Behind an air cylinder's main piston piece, a ring magnet (27 x 20 x 3 mm, brittle) lies in a pocket 27.2 mm across and 5.4 mm deep. Design what shuts it in, for 3,000 cylinders a year. An M8 nut, 15 mm over its corners, clamps the stack on an 8 mm spigot with 6.2 kN, and none of that may pass through the magnet. The pocket's floor has a 10.4 mm counterbore, 11 mm at its mouth, with an O-ring that needs closing off. Taking this part's rear face as zero, the nut bears at 3 mm and the pocket's floor lies at 6.9 mm. The rear face also holds a buffer, 20.9 mm across with a 21.8 mm foot 1 mm high, set 2 mm deep, which takes 3.5 kN at the end of the stroke.

The clamp load needs a path of its own, so a 19.8 mm hub passes through the magnet and bears on the pocket's floor. The hub is 3.2 mm high against the magnet's 3 mm, which leaves the magnet 0.2 mm free. The same hub face closes the O-ring's counterbore.

The 27 mm flange drops into the pocket and covers the magnet. On the rear, a 21 mm dish with a 22 mm undercut holds the buffer, and a 15.5 mm seat at 3 mm clears the nut's corners. Only 1.7 mm of flange lies under the dish, but the hub stands behind about three quarters of the buffer's width and carries most of the blow straight to the floor.

I turn it from 6061-T6 bar: hub and bore in one chucking, the dish in a second. Aluminium also leaves the magnet's field alone.

CAD program (CadQuery, mm):

```python
"""Piston cap. Rear face at z = 0; its hub passes through the magnet and bears on the pocket's floor"""

import cadquery as cq

CHAMFER = 0.3
SPIGOT_SIZE = 8
CAP_LENGTH = 6.9
CLAMP_FACE = 3  # where the nut bears
CLAMP_SEAT_D = 15.5  # clears the nut's corners, and leaves a ledge for the buffer to spread on
DISH_D = 21
DISH_DEPTH = 2
UNDERCUT_D = 22
UNDERCUT_WIDTH = 1.1
MAGNET_D = 27
MAGNET_BORE = 20
MAGNET_WIDTH = 3
MAGNET_PLAY = 0.2
HUB_D = MAGNET_BORE - MAGNET_PLAY
HUB_HEIGHT = MAGNET_WIDTH + MAGNET_PLAY


def disc(d, height, at=0):
    """A cylinder about Z that stands on the height at."""
    return cq.Workplane("XY", origin=(0, 0, at)).circle(d / 2).extrude(height)


def rim(part, d, z):
    """The circular edges of that diameter at that height."""
    circles = part.edges("%CIRCLE")
    return [e for e in circles.vals() if abs(2 * e.radius() - d) < 1e-3 and abs(e.Center().z - z) < 1e-3]


def dish(part):
    """Cuts the buffer's dish, the clamp face and the rod's hole from z = 0."""
    part = (
        part.cut(disc(DISH_D, DISH_DEPTH))
        .cut(disc(CLAMP_SEAT_D, CLAMP_FACE))
        .cut(disc(SPIGOT_SIZE, CAP_LENGTH))
        .cut(disc(UNDERCUT_D, UNDERCUT_WIDTH, DISH_DEPTH - UNDERCUT_WIDTH))
    )
    return part.newObject(rim(part, DISH_D, 0) + rim(part, SPIGOT_SIZE, CLAMP_FACE)).chamfer(CHAMFER)


cap = disc(MAGNET_D, CAP_LENGTH - HUB_HEIGHT).union(disc(HUB_D, CAP_LENGTH))
cap = dish(cap)
cap = cap.newObject(
    rim(cap, MAGNET_D, 0)
    + rim(cap, MAGNET_D, CAP_LENGTH - HUB_HEIGHT)
    + rim(cap, HUB_D, CAP_LENGTH)
    + rim(cap, SPIGOT_SIZE, CAP_LENGTH)
).chamfer(CHAMFER)

result = cap
```
